The last gear in a solar toy car turns the rear axle at 9/31 of the speed of a nine-tooth pinion, 10 mm away, with module 0.5 teeth at 20° and the pinion shifted out by 0.45 module. It is pressed on a 3 mm steel shank up to a 4.4 mm collar, over a knurl 2.9 mm long and 3.1 mm across its crests; the pinion's fully formed teeth start 1.3 mm from the collar's face and run on for 2.5 mm, and the case wall passes 8.4 mm from the axis. It must hold 3.4 mN m at stall without slipping, runs dry at about 200 rpm, and is needed 50,000 times a year.

Thirty-one teeth follow from the ratio. Shifted in by 0.45 module, they match the pinion at 10 mm and reach 8.0 mm from the axis, just inside the wall. I mould the gear in acetal, which runs dry against the pinion.

The toothed part is 1.6 mm wide and lies wholly within the pinion's good length. A gear that thin would sit poorly on the axle, so a 6 mm hub adds 1.3 mm toward the collar. This also sets the gear's place: pushed home, its teeth begin where the pinion's do.

The bore is 3.0 mm, the size of the plain shank. It slides along freely and then grips the knurl by 0.1 mm, over 2.6 mm of its 2.9 mm. Held to +0.07/0 mm, the bore still leaves some grip at its largest. The mouth is chamfered, which takes up the other 0.3 mm of knurl. The gate lies in a dimple in the flat face, away from the hub that meets the collar.

CAD program (FreeCAD, mm):

```python
"""Output gear. Z is the axle's axis; the teeth begin at z = 0, and the hub meets the collar's face at z = -1.3."""

import math
import FreeCAD as App
import Part
from FreeCAD import Vector

DRAFT = 1.0
LEAD_IN = 0.3
DIMPLE_D, DIMPLE_DEPTH, GATE_R = 2.2, 0.4, 3.8  # the gate's dimple, and its distance from the axis
SHANK_D = 3.0
OUTPUT_BORE = SHANK_D
MODULE, PRESSURE_ANGLE, SHIFT, BACKLASH = 0.5, 20.0, 0.45, 0.08
PINION_TEETH, WHEEL_TEETH = 9, 31
PINION_ADDENDUM, WHEEL_ADDENDUM, DEDENDUM = 0.92, 1.03, 1.25  # in modules
FACE = 1.6
OUTPUT_HUB_D = 6.0
OUTPUT_HUB_L = 1.3


def lean(height, angle=DRAFT):
    """How far a drafted face moves over that height."""
    return height * math.tan(math.radians(angle))


def cone(d, z0, z1, angle=DRAFT):
    """A round boss or core, d across at z0, that narrows toward z1."""
    height = abs(z1 - z0)
    return Part.makeCone(d / 2, d / 2 - lean(height, angle), height, Vector(0, 0, z0), Vector(0, 0, z1 - z0))


def bore(d, z0, z1, lead=LEAD_IN):
    """A parallel bore with a chamfered mouth at z0."""
    direction = Vector(0, 0, math.copysign(1, z1 - z0))
    mouth = Part.makeCone(d / 2 + lead, d / 2, lead, Vector(0, 0, z0), direction)
    barrel = Part.makeCylinder(d / 2, abs(z1 - z0) - lead, Vector(0, 0, z0) + direction * lead, direction)
    return mouth.fuse(barrel)


def gate_dimple():
    """A dish in a gear's face that sinks the gate's stub below it."""
    return cone(DIMPLE_D, FACE, FACE - DIMPLE_DEPTH, 30).translated(Vector(GATE_R, 0, 0))


def polar(radius, angle):
    """The point at that radius and angle, in radians."""
    return Vector(radius * math.cos(angle), radius * math.sin(angle), 0)


def gear_outline(teeth):
    """Involute teeth, one of them on +X. Pinions are shifted out against undercut, wheels in by as much."""
    shift, addendum = (SHIFT, PINION_ADDENDUM) if teeth == PINION_TEETH else (-SHIFT, WHEEL_ADDENDUM)
    alpha, pitch = math.radians(PRESSURE_ANGLE), MODULE * teeth / 2
    base, root, tip = pitch * math.cos(alpha), pitch + MODULE * (shift - DEDENDUM), pitch + MODULE * (shift + addendum)
    thickness = MODULE * (math.pi / 2 + 2 * shift * math.tan(alpha)) - BACKLASH / 2
    base_angle = thickness / (2 * pitch) + math.tan(alpha) - alpha  # half a tooth, at the base circle

    def flank(radius, side):
        roll = math.acos(min(base / radius, 1))
        return polar(radius, side * (base_angle - math.tan(roll) + roll))

    # The root fillet touches the root circle and the radial foot of the flank
    fillet = 0.3 * MODULE
    root_angle = base_angle + math.asin(fillet / (root + fillet))
    foot = math.sqrt((root + fillet) ** 2 - fillet ** 2)

    def side_edges(side):
        """One side of a tooth, from the root circle to the tip."""
        centre = polar(root + fillet, side * root_angle)
        start, end = polar(root, side * root_angle), flank(foot, side)
        middle = centre + ((start - centre) + (end - centre)).normalize() * fillet
        involute = Part.BSplineCurve()
        involute.interpolate([flank(base + (tip - base) * (k / 4) ** 1.5, side) for k in range(5)])
        return [
            Part.Arc(start, middle, end).toShape(),
            Part.LineSegment(end, flank(base, side)).toShape(),
            involute.toShape(),
        ]

    step = 2 * math.pi / teeth
    tooth = side_edges(-1)
    tooth.append(Part.Arc(flank(tip, -1), Vector(tip, 0, 0), flank(tip, 1)).toShape())
    tooth += reversed(side_edges(1))
    tooth.append(Part.Arc(polar(root, root_angle), polar(root, step / 2), polar(root, step - root_angle)).toShape())

    edges = []
    for i in range(teeth):
        edges += [e.rotated(Vector(0, 0, 0), Vector(0, 0, 1), i * 360 / teeth) for e in tooth]
    return Part.Face(Part.Wire(edges))


gear = gear_outline(WHEEL_TEETH).extrude(Vector(0, 0, FACE))
gear = gear.fuse(cone(OUTPUT_HUB_D, 0, -OUTPUT_HUB_L)).removeSplitter()
gear = gear.cut(bore(OUTPUT_BORE, -OUTPUT_HUB_L, FACE))
gear = gear.cut(gate_dimple()).removeSplitter()

result = gear
Part.show(result)
```
